One of two hinged metal covers that are squeezed together by hand to press a wire cap home and close a jack's shield. Sizes in mm, cover shut, from the jack's middle plane, the plug face and mid-height.

- Hinge: body seats 2.0 across and 0.7 deep, 6.75 to this side, 14.1 behind, in faces 9.5 above and below; open to the front. The body reaches 8.3 to this side and ends 19.1 behind.
- Cap: plate edges 7.3 to this side and 9.75 from mid-height, top seated at 27.8. Pick it up 3.7 higher and push with up to 80 N. Its collar, radius 5.8, rises to 32.0. Beyond the middle a shoulder flares out from the collar: it starts at 2.8 where it is 6.5 from mid-height, and at 4.5 where it is 8.15.
- Other cover: two sprung loops, inner faces 11.55 from mid-height, slots 1.8 wide at 29.7, ending 6.9 to this side. Hook them 0.2 to 0.4 deep, releasable by hand. Its prongs fill 6.2 to 9.3 from mid-height, above 31.0, and reach 7.7 to this side. Its rim meets this cover's at the middle plane, with a rebate inside it 0.7 wide and 0.85 deep.
- A body sill stops the cover at 16.7.
- Stay within 8.7 of the middle plane; 1,000,000 a year.

The cover is lever, hinge and shield at once, so it is die-cast zinc, nickel plated, in a two-plate die parted through the stubs.

Two horns reach 4.3 past the middle, just short of the cap's shoulder. They meet the raised cap 11 from the pivot line. As the cover closes, the contact runs back along the underside towards that line, so the lever shrinks and the push grows when the wires resist most.

The shell's back is 1.0 thick and stands 8.5 from the middle. Stubs of 1.9 on two ears enter the seats. A cradle of radius 6.2 clears the collar by 0.4, and a room beyond it takes the other cover's prongs.

The catches stand 0.45 proud of a face at 11.4, which hooks the loops 0.3 deep. Their ramps lift the loops on the way in, and a notch behind each lets the loop be prised off. A lip, 0.65 thick and 0.8 high, overlaps the seam.

The model, in CadQuery:

```python
"""Catch wing."""

from math import radians, tan

import cadquery as cq

DRAFT, CORE_DRAFT = 0.6, 1.5  # deep walls lean so that they leave their dies
CORE_SLOPE = tan(radians(CORE_DRAFT))
MARK = 0.15  # depth of the arrows that show which way the cap goes
WING_ARROWS = [(-1.5, 22.8), (1.5, 22.8)]
PIVOT_X = 6.75
PIVOT_Z = 14.1
LEDGE_Z = 20.3
WING_X, BACK_T, SIDE_T = 8.5, 1, 1.35
WIDE_Y, NARROW_Y, RETURN_Y = 12.4, 11.4, 10.4
WING_Z, BACK_Z, WIDE_Z, WING_TOP = 16.7, 19.5, 25.1, 33.2
EAR_Y, EAR_T, EAR_R = 9.6, 1.5, 1.75
STUB_D, STUB_L = 1.9, 0.75
LIP_T = 0.65
LIP_H = 0.8
LIP_TOP = 29.5
HORN_X, HORN_Y, HORN_W, HORN_ROOT, HORN_TIP, HORN_RISE = 4.3, 9.85, 1.7, 2.4, 1.2, 0.45
CRADLE_R, CRADLE_X, CRADLE_W = 6.2, 3.2, 11.9
CATCH_Z = 29.7
CATCH_W = 1.1
CATCH_L = 2.6
CATCH_H = 0.45
PRY_W = 4
CAP_TOP = 7.5
HORN_Z = LEDGE_Z + CAP_TOP


def mirrored(half):
    """A whole outline from its right half."""
    return [*half, *[(-x, *rest) for x, *rest in reversed(half)]]


def arrow(length):
    """An arrow about the origin that points along +x."""
    tip, neck = length / 2, length / 2 - 1.9
    return [(tip, 0), (neck, 1.2), (neck, 0.5), (-tip, 0.5), (-tip, -0.5), (neck, -0.5), (neck, -1.2)]


def rounded_rect(width, height, r, z0):
    """The outline of a rounded rectangle that stands on z0, in y and z."""
    outline = cq.Wire.makePolygon(mirrored([(width / 2, z0), (width / 2, z0 + height)]), close=True)
    return outline.fillet2D(r, outline.Vertices())


def prism(outline, x, length, draft=0):
    """An outline in y and z, extruded along x from the given x; with draft it narrows on the way."""
    end = outline
    if draft:
        end = outline.offset2D(-abs(length) * tan(radians(draft)), "intersection")[0]
    solid = cq.Solid.makeLoft([outline, end.translate(cq.Vector(0, 0, length))])
    return cq.Workplane(obj=solid.moved(cq.Location(cq.Plane.named("YZ", (x, 0, 0)))))


def wing_inside(top, grown=0):
    """The outline of a wing's hollow at the rim, in y and z; grown moves it into the wall."""
    wide, narrow, low = WIDE_Y - SIDE_T + grown, NARROW_Y - SIDE_T + grown, WING_Z + BACK_T - grown
    knee = WIDE_Z - SIDE_T + grown
    half = [(RETURN_Y, WING_Z - 1), (RETURN_Y, low), (wide, low), (wide, knee), (narrow, knee + 0.6), (narrow, top)]
    inside = cq.Wire.makePolygon(mirrored(half), close=True)
    return inside.fillet2D(0.55, [v for v in inside.Vertices() if abs(v.X) > wide - 0.1 or v.Y > knee])


def wing_hollow(roof):
    """The room for housing and cap; at the back wall its roof touches the cap."""
    depth = WING_X - BACK_T
    hollow = prism(wing_inside(roof + depth * CORE_SLOPE), 0, -depth, CORE_DRAFT)
    return hollow.faces("<X").edges().fillet(0.3)


def wing_block(x, half, z0, z1, r):
    """A block that is widest at -x and leans inwards from there to both ends."""
    outline = rounded_rect(2 * half, z1 - z0, r, z0)
    block = prism(outline, -x, x, DRAFT).union(prism(outline, -x, x - WING_X, DRAFT))
    return block.faces("<X").edges().fillet(0.4)


def wing_shell(roof, crown):
    """What both wings share. The narrow part is widest at x = -crown."""
    shell = (
        wing_block(PIVOT_X, WIDE_Y, WING_Z, WIDE_Z, 1)
        .union(wing_block(crown, NARROW_Y, BACK_Z + 1, WING_TOP, 0.6))
        .cut(wing_hollow(roof))
        .cut(
            cq.Workplane("XY", origin=(-WING_X, 0, WING_Z))
            .box(3 * BACK_T, 2 * EAR_Y, 2 * (BACK_Z - WING_Z))
        )
    )
    # Ears, with the stubs on which the wing turns
    ear_h = WING_Z + BACK_T - PIVOT_Z
    ear = (
        cq.Workplane("XZ", origin=(-PIVOT_X, EAR_Y, PIVOT_Z))
        .circle(EAR_R)
        .extrude(-EAR_T)
        .moveTo(0, ear_h / 2)
        .rect(2 * EAR_R, ear_h)
        .extrude(-EAR_T)
        .moveTo(0, 0)
        .circle(STUB_D / 2)
        .extrude(STUB_L)
        .faces("<Y")
        .edges()
        .chamfer(0.15)
    )
    return shell.union(ear).union(ear.mirror("XZ"))


def prong_room():
    """Behind the catch wing's end wall, where the other wing's prongs come to lie."""
    outline = rounded_rect(2 * (NARROW_Y - SIDE_T), 5, 0.5, HORN_Z + HORN_ROOT)
    return prism(outline, 0, -WING_X, CORE_DRAFT)


under = HORN_Z + (WING_X - BACK_T) * CORE_SLOPE
wing = wing_shell(HORN_Z, PIVOT_X).cut(prong_room())

horn = (
    cq.Workplane("XZ")
    .polyline([
        (0, under),
        (HORN_X, under + HORN_RISE),
        (HORN_X, under + HORN_RISE + HORN_TIP),
        (0, HORN_Z + HORN_ROOT),
    ])
    .close()
    .extrude(HORN_Y - 0.15, both=True)
    .edges("|Y and >X")
    .fillet(0.4)
)
cradle = prism(
    rounded_rect(CRADLE_W, WING_TOP - HORN_Z - 1, 0.4, HORN_Z + 1), -WING_X, WING_X - CRADLE_X, DRAFT
)
collar_room = (
    cq.Workplane("XY", origin=(0, 0, HORN_Z - 0.1))
    .circle(CRADLE_R)
    .extrude(WING_TOP)
)
horn_gap = (
    cq.Workplane("XY", origin=(0, 0, HORN_Z - 0.1))
    .polyline([
        (-1, -(CRADLE_R - 0.1)),
        (HORN_X, -(HORN_Y - HORN_W)),
        (HORN_X, HORN_Y - HORN_W),
        (-1, CRADLE_R - 0.1),
    ])
    .close()
    .extrude(WING_TOP)
)
horn_side = (
    cq.Workplane("XY", origin=(0, 0, HORN_Z - 0.1))
    .polyline([(0, HORN_Y - 0.15), (HORN_X, HORN_Y - 0.25), (HORN_X, HORN_Y), (0, HORN_Y)])
    .close()
    .extrude(WING_TOP)
)
wing = (
    wing.union(horn)
    .union(cradle)
    .cut(collar_room.union(horn_gap))
    .cut(horn_side)
    .cut(horn_side.mirror("XZ"))
)

# Lip that overlaps the seam
lip = (
    prism(wing_inside(WING_TOP, LIP_T), 0, LIP_H)
    .cut(prism(wing_inside(WING_TOP), 0, LIP_H))
    .intersect(cq.Workplane("XY").box(4 * LIP_H, 2 * WIDE_Y, LIP_TOP, centered=(True, True, False)))
)
wing = wing.union(lip)

# Catches, and behind each a notch for prising the loop off
catch = (
    cq.Workplane("XY", origin=(-PIVOT_X, NARROW_Y, CATCH_Z))
    .polyline([(0, -0.2), (CATCH_L, -0.2), (0.3, CATCH_H), (0, CATCH_H)])
    .close()
    .extrude(CATCH_W / 2, both=True)
)
notch = cq.Workplane("XY", origin=(-PIVOT_X - 1, NARROW_Y, CATCH_Z)).box(2, 0.6, PRY_W)
wing = wing.union(catch).union(catch.mirror("XZ")).cut(notch).cut(notch.mirror("XZ"))

for y, z in WING_ARROWS:
    back = cq.Plane(origin=(BACK_T - WING_X, y, z), xDir=(0, 0, -1), normal=(1, 0, 0))
    wing = wing.cut(cq.Workplane(back).polyline(arrow(5)).close().extrude(-MARK))

result = wing
```
